- Where two 1.5 mm side skins of a small robot meet at an upright seam, this part ties both to the floor plate.
- Datum: the seam, the skins' inner face, the floor's top.
- Skins: 3.8 mm holes 8 mm either side of the seam, 13 and 38 mm up; screws enter from outside.
- Floor: 3.4 mm holes 11.5 mm inboard, 8 mm either side of the seam; screws enter from below.
- Room:
  - 19 mm either side of the seam
  - 52 mm high
  - a circuit board 8 mm up starts 9.5 mm inboard
- Load: 50 N along the robot, 38 mm up, when a hand pushes its upper structure.
- Nobody can reach inside with a spanner once the skins are on.
- Dry classrooms; 2,400 a year, for left and right.

Two faces at right angles, each with threads: a simple angle does it. I laser-cut it from 2 mm 5052, fold it once, then deburr and powder coat it. It is symmetrical about the seam, so one piece fits both sides.

The web is 28 mm wide and 45 mm high. The load acts in its plane: 50 × 38 = 1,900 N mm over 2 × 28²/6 = 261 mm³ gives 7 MPa.

The foot works much harder, since its screws sit 10.5 mm inboard of the web's middle. The bracket tips about one end, 14 + 8 = 22 mm from the farther screw, so the web lifts there with 1,900 / 22 = 86 N. If that screw's half of the foot, less its hole, takes it all, 86 × 10.5 = 903 N mm over (14 − 4.2) × 2²/6 = 6.5 mm³ gives about 140 MPa. 5052-H32 yields at 160 MPa or more, so the foot holds, but with little to spare.

Since no spanner reaches inside, all six holes take pressed-in M3 clinch nuts: four in the web, two in the foot. The foot runs 18 mm inboard, under the circuit board. With its nuts it is 3.5 mm high, well below the board at 8 mm. The web's nuts stand 3.5 mm inboard of the skins, clear of the board's edge.

CAD program (OpenSCAD, mm):

```openscad
// Wall bracket.

$fn = 96;

CLINCH_HOLE = 4.2;
BASE_TOP = 84;
BRACKET_T = 2;
WALL_BRACKET_W = 28;
WALL_BRACKET_H = 45;
WALL_BRACKET_FOOT = 18;
WALL_SCREW_PITCH = 16;
WALL_SCREW_Z = [97, 122];
WALL_FOOT_X = 60;
SHEET_T = 1.5;
BODY_HALF = 73;
CORNER_R = 2;
eps = 0.01;

function polar(radius, angle) = radius * [cos(angle), sin(angle)];

// From the sharp outside corner to either end of the bend.
function setback(angle, t) = 2 * t * tan(angle / 2);

// The waste outside a rounded corner, centred on its arc.
module corner_waste(r) {
    difference() {
        square(r + eps);
        circle(r);
    }
}

// Foot, bend and web, seen from the side.
module folded_section(t) {
    back = setback(90, t);
    step = 360 / $fn;
    polygon([
        [-WALL_BRACKET_FOOT, 0],
        for (a = [-90 : step : 0]) [-back, back] + polar(2 * t, a),
        [0, WALL_BRACKET_H],
        [-t, WALL_BRACKET_H],
        for (a = [0 : -step : -90]) [-back, back] + polar(t, a),
        [-WALL_BRACKET_FOOT, t]
    ]);
}

// Ties the two side skins to the floor plate
module wall_bracket() {
    t = BRACKET_T;
    half = WALL_BRACKET_W / 2;

    difference() {
        rotate([90, 0, 0])
            linear_extrude(WALL_BRACKET_W, center = true)
                folded_section(t);

        for (side = [0, 1]) mirror([0, side, 0]) {
            // foot
            translate([0, 0, -eps])
                linear_extrude(t + 2 * eps) {
                    translate([-WALL_BRACKET_FOOT + CORNER_R, half - CORNER_R])
                        rotate(90) corner_waste(CORNER_R);
                    translate([WALL_FOOT_X - BODY_HALF + SHEET_T, WALL_SCREW_PITCH / 2])
                        circle(CLINCH_HOLE / 2);
                }

            // web
            translate([-t - eps, 0, 0])
                rotate([90, 0, 90])
                    linear_extrude(t + 2 * eps) {
                        translate([half - CORNER_R, WALL_BRACKET_H - CORNER_R])
                            corner_waste(CORNER_R);
                        for (z = WALL_SCREW_Z)
                            translate([WALL_SCREW_PITCH / 2, z - BASE_TOP])
                                circle(CLINCH_HOLE / 2);
                    }
        }
    }
}

wall_bracket();
```
